This is the seal between the glass lid and the glass body of a jar for dry food. On the lid it sits against a flat shoulder, 112 mm in outside diameter, round a collar of 86 mm. A bead of 88.5 mm on the collar, 3.4 mm below the shoulder, is there to keep it on. The body meets it with a narrow rounded bead of 1 mm radius on a 96 mm circle. Latched, shoulder and bead stand 2.6 mm apart and are pressed together with about 115 N; aim for a squeeze of 10 to 25%.

Users must be able to pull it off with their fingers while the lid's crown, 57.5 mm from the axis at the sides, overhangs it. It touches food and is washed at up to 70 °C. We need 200,000 a year.

With 115 N spread over 302 mm of bead there is only 0.38 N/mm to seal with, so the material has to be soft: food-grade silicone of 30 Shore A. At 3 mm thick it is squeezed by 0.4 mm, or 13%.

A flat ring is enough, because the body's bead does the concentrating. That lets me cut it from cured sheet on a steel-rule die, bore and outline in one stroke, with no mould. The bore is 83.5 mm, so the ring stretches 3% onto the 86 mm collar and stays behind its bead. As cut, the outside matches the 112 mm shoulder.

One tab reaches 8 mm beyond the ring, 64 mm from the axis, so 6.5 mm of it shows past the crown. It widens toward the ring, and its nose and root corners are rounded to 4.5 mm so that a pull does not start a tear.

The part in CadQuery (millimetres):

```python
"""Gasket."""

import math

import cadquery as cq

GASKET_D, GASKET_T = 112, 3
TAB_OUT, TAB_R, TAB_SWEEP = 8, 4.5, 60
GASKET_BORE = 83.5  # stretches onto the collar

sweep = math.radians(TAB_SWEEP)
nose_x = GASKET_D / 2 + TAB_OUT - TAB_R + TAB_R * math.cos(sweep)
nose_y = TAB_R * math.sin(sweep)
root_x = nose_x - TAB_OUT * math.sin(sweep)
root_y = nose_y + TAB_OUT * math.cos(sweep)

tab = (
    cq.Workplane("XY")
    .moveTo(nose_x, -nose_y)
    .threePointArc((GASKET_D / 2 + TAB_OUT, 0), (nose_x, nose_y))
    .lineTo(root_x, root_y)
    .lineTo(root_x, -root_y)
    .close()
    .extrude(GASKET_T)
)

gasket = (
    cq.Workplane("XY")
    .circle(GASKET_D / 2)
    .extrude(GASKET_T)
    .union(tab)
    .edges("|Z")
    .edges("<X")
    .fillet(TAB_R)
    .faces(">Z")
    .workplane(origin=(0, 0, GASKET_T))
    .hole(GASKET_BORE)
)

result = gasket
```
